Everything that turns in a servo motor sits on this shaft. Positions in mm rearward from the mounting face.
- Output end: plain 14 k6, from -30 to 0, M5 centre hole.
- Seal sleeve, bore 15, 0 to 13.
- Bearings, bore 15, 11 wide, starting at 14 and 203. The first is held both ways, with a 1 mm circlip in front.
- Rotor core, bore 20, 50 to 180, pressed on; an inner tab 3.9 wide reaches to 8.9 from the axis. End plates 5 thick: bore 21 in front, 20 behind.
- Feedback hub, bore 12, 215 to 243, on a 4 x 4 x 14 key in line with the tab, held by an M10 x 1 nut.
- Encoder coupling, bore 6, 286 to 310. Its front hub is 7 long, and the encoder's own shaft reaches forward to 303 inside it.
- Loads: 400 N radial at -15, 100 N axial, 12 Nm peak, 6000 rpm.
- 3,000 a year.

The steps fall away in both directions from one 24 mm collar, so each part slides on from its own end and the collar stops the front plate. The shaft is turned from 42CrMo4 and its seats are ground between centres, which keeps them true to one another.

The 400 N puts 73 N on the rear bearing. Behind the front bearing the undercut is 14.5 across and sees 73 × 183.5 mm = 13.4 Nm, or 45 MPa; peak torque adds 20 MPa of shear. Both are low for this steel.

The core's seat is 20.04 and knurled, to grip the sheets. The front plate has its own seat of 21.04, so it passes over the knurl unharmed. A groove 4 wide, with its floor 8.75 from the axis, takes the tabs before the knurl bites and sets the core in line with the hub's keyway. A shoulder at 286 stops the coupling.

The part in CadQuery (millimetres):

```python
"""Shaft. The core's seat is knurled up to the rear balance plate's end, and drawn plain"""

import math
import cadquery as cq

sheet_t = 0.5
sheets = 260
stack_l = sheets * sheet_t
stack_at = 50
core_bore = 20
core_fit = 0.04
tab_floor = 8.75
plate_t, front_plate_bore = 5, 21  # the front plate passes clear over the knurl
front_bearing, front_bearing_at = (15, 35, 11), 14  # 6202: 20,000 h under the rated shaft loads at a mean 2000 rpm
rear_bearing, rear_bearing_at = (15, 35, 11), 203  # 6202
bearing_grip = 0.004
circlip_groove_d = 14.3
circlip_groove_w = 1.1
end_d, end_l = 14, 30  # 14 k6 x 30
front_centre, centre_tapping = 7, (12.5, 17)  # M5 centre hole, as deep as DIN 332 D
rear_centre = 2
shoulder_d, shoulder_l, collar_d, neck_d = 20.5, 2, 24, 19
hub_seat_d, hub_play, hub_at, hub_l = 12, 0.03, 215, 28
nut_d = 10
nut_end = 258.5
tail_d, coupling_seat_d, shaft_end = 8, 6, 296
undercut_w, undercut_depth = 1.5, 0.25
key_w, key_l, key_depth, key_at = 4, 14, 2.5, 229  # DIN 6885 A
coupling_at = 286


def lean(depth, angle):
    return depth * math.tan(math.radians(angle))


def chamfered(*corners):
    """A path of (r, z); a third number chamfers that corner."""
    path = []
    for k, (r, z, *size) in enumerate(corners):
        for other in (corners[k - 1], corners[(k + 1) % len(corners)]) if size else ():
            share = size[0] / math.dist((r, z), other[:2])
            path.append((r + (other[0] - r) * share, z + (other[1] - z) * share))
        if not size:
            path.append((r, z))
    return path


def turned(points):
    """A solid turned about Z from a closed path of (r, z)."""
    return cq.Workplane("XZ").polyline(points).close().revolve(360, (0, 0, 0), (0, 1, 0))


def tapped(d, pitch, thread, depth):
    """A blind tapped hole from z = 0 down, with its tap drill and the drill's point."""
    core = (d - pitch) / 2
    return turned([(0, 0), (d / 2, 0), (d / 2, -thread), (core, -thread), (core, -depth), (0, -depth - lean(core, 20))])


def undercut(d, z, way):
    """The relief between a ground diameter and its shoulder at z, from the diameter on."""
    r = d / 2
    return [(r, z + way * undercut_w), (r - undercut_depth, z + way * undercut_w), (r - undercut_depth, z)]


front_seat_d, rear_seat_d, core_seat_d = front_bearing[0] + bearing_grip, rear_bearing[0] + bearing_grip, core_bore + core_fit
collar_from, collar_to = front_bearing_at + front_bearing[2], stack_at - plate_t
plate_seat_d, plate_seat_to = front_plate_bore + core_fit, stack_at - 0.3
groove_from, groove_to = stack_at - 0.5, rear_bearing_at + 0.5
core_to = stack_at + stack_l + plate_t + 1
hub_seat_r = (hub_seat_d - hub_play) / 2
thread_from = hub_at + hub_l - 1
thread_relief = (nut_d / 2 - 0.8, thread_from + 2.5)
shaft_profile = chamfered(
    (front_centre / 2, -end_l), (end_d / 2, -end_l, 1), *undercut(end_d, 0, -1), (front_seat_d / 2, 0, 0.3),
    (front_seat_d / 2, front_bearing_at - circlip_groove_w), (circlip_groove_d / 2, front_bearing_at - circlip_groove_w), (circlip_groove_d / 2, front_bearing_at), (front_seat_d / 2, front_bearing_at),
    *undercut(front_seat_d, collar_from, -1), (shoulder_d / 2, collar_from, 0.3), (shoulder_d / 2, collar_from + shoulder_l), (collar_d / 2, collar_from + shoulder_l, 0.5), (collar_d / 2, collar_to, 0.3),
    (plate_seat_d / 2, collar_to), (plate_seat_d / 2, plate_seat_to, 0.3), (core_seat_d / 2, plate_seat_to), (core_seat_d / 2, core_to), (neck_d / 2, core_to + 2),
    (neck_d / 2, rear_bearing_at, 0.5), *undercut(rear_seat_d, rear_bearing_at, 1)[::-1], (rear_seat_d / 2, hub_at, 0.5),
    (hub_seat_r, hub_at), (hub_seat_r, thread_from, 0.5), (thread_relief[0], thread_from), thread_relief, (nut_d / 2, thread_relief[1]),
    (nut_d / 2, nut_end, 0.7), (tail_d / 2, nut_end), (tail_d / 2, coupling_at, 0.2), (coupling_seat_d / 2, coupling_at), (coupling_seat_d / 2, shaft_end, 0.3), (rear_centre / 2, shaft_end))

# Centre holes at both ends
shaft = turned([(0, lean(front_centre / 2, 60) - end_l), *shaft_profile, (0, shaft_end - lean(rear_centre / 2, 60))])
shaft = shaft.cut(tapped(5, 0.8, *centre_tapping).rotate((0, 0, 0), (1, 0, 0), 180).translate((0, 0, -end_l)))

keyway = (
    cq.Workplane(cq.Plane(origin=(0, hub_seat_d / 2 - key_depth, key_at), xDir=(0, 0, 1), normal=(0, 1, 0)))
    .slot2D(key_l, key_w)
    .extrude(key_w)
)
# The groove for the sheets' tabs lies in line with the keyway, and takes them before the knurl bites
groove = (
    cq.Workplane(cq.Plane(origin=(0, tab_floor, (groove_from + groove_to) / 2), xDir=(0, 0, 1), normal=(0, 1, 0)))
    .slot2D(groove_to - groove_from + key_w, key_w)
    .extrude(key_w)
)

result = shaft.cut(keyway).cut(groove)
```
